The stator core of a small three-phase outrunner motor is a stack 4.0 mm long that carries nine coils, glued on a tube of 5.46 mm diameter. Around it turn twelve magnets whose inner faces lie on a 15.4 mm circle, at up to 60,000 rpm (unloaded, on a full pack), so the field in the core alternates at up to about 6.0 kHz; the peak torque is 20 mN m. The core gets a 0.12 mm insulating coat in its slots and on its end faces, but not on its rim or in its bore, before winding, its sheets must stay in line until then, and the sheets for 12,000 motors are needed each year.

At 6.0 kHz, eddy currents decide the sheet thickness. Their loss goes with its square, so 0.2 mm sheet has about a third of the loss of 0.35 mm. The listed M270-35A is a 0.35 mm grade and stands for a thin one such as NO20. Twenty sheets make the 4.0 mm stack, and 240,000 a year justify a progressive die.

The outside diameter is 15.0 mm, which leaves a 0.2 mm air gap; the bore is 5.5 mm, with a thin glue film on the tube. The nine teeth are 1.5 mm wide. The ring behind them is about 0.86 mm, a little over half a tooth, because a tooth's flux splits both ways there. Shoes widen the tooth tips and leave 1.3 mm openings for winding.

Three teeth carry a half-sheared peg of 0.6 mm diameter and 0.08 mm height. Each peg sits in the next sheet's pit and keeps the teeth aligned for coating. On the last sheet, pegs would have no pit to enter: they would stand 0.08 mm out of the end face under the coils, and might leave only 0.04 mm of the coat over them. So every twentieth sheet has 0.6 mm through holes in place of the pegs. They take the pegs of the nineteenth, and also part each stack from the next. The die needs a punch for them that works only at every twentieth stroke. The program builds both sheets; its result is the one with pegs, of which a stack has nineteen.

CAD program (CadQuery, mm):

```python
"""Stator lamination. Three half-sheared pegs sit in the pits of the next sheet, and keep the teeth in line. The last sheet of a stack has holes instead."""

from math import asin, cos, radians, sin
import cadquery as cq

STATOR_D = 15.0
STATOR_BORE = 5.5
LAMINATION_T = 0.2
TEETH, TOOTH_W, YOKE_R, SHOE_R, SLOT_GAP = 9, 1.5, 3.65, 6.85, 1.3
PEGS = 3
PEG_R = 5.2
PEG_D = 0.6
PEG_H = 0.08


def stator_slot(reach=STATOR_D / 2 + 0.6):
    """The winding slot that opens along +x."""
    half = radians(180 / TEETH)
    flank = lambda r: (r * cos(half - asin(TOOTH_W / 2 / r)), r * sin(half - asin(TOOTH_W / 2 / r)))
    side = [flank(YOKE_R), flank(SHOE_R - 0.2), (SHOE_R + 0.1, SLOT_GAP / 2), (reach, SLOT_GAP / 2)]
    return [(x, -y) for x, y in side] + side[::-1]


slot = cq.Workplane("XY").polyline(stator_slot()).close().extrude(LAMINATION_T).val()

lamination = (
    cq.Workplane("XY")
    .circle(STATOR_D / 2)
    .circle(STATOR_BORE / 2)
    .extrude(LAMINATION_T)
    .polarArray(0, 180 / TEETH, 360, TEETH)
    .eachpoint(lambda loc: slot.moved(loc), combine="cut")
    .polarArray(PEG_R, 0, 360, PEGS)
    .circle(PEG_D / 2)
    .extrude(LAMINATION_T + PEG_H)
    .polarArray(PEG_R, 0, 360, PEGS)
    .circle(PEG_D / 2)
    .cutBlind(PEG_H)
)

# the other nineteen sheets of a stack
result = lamination
```
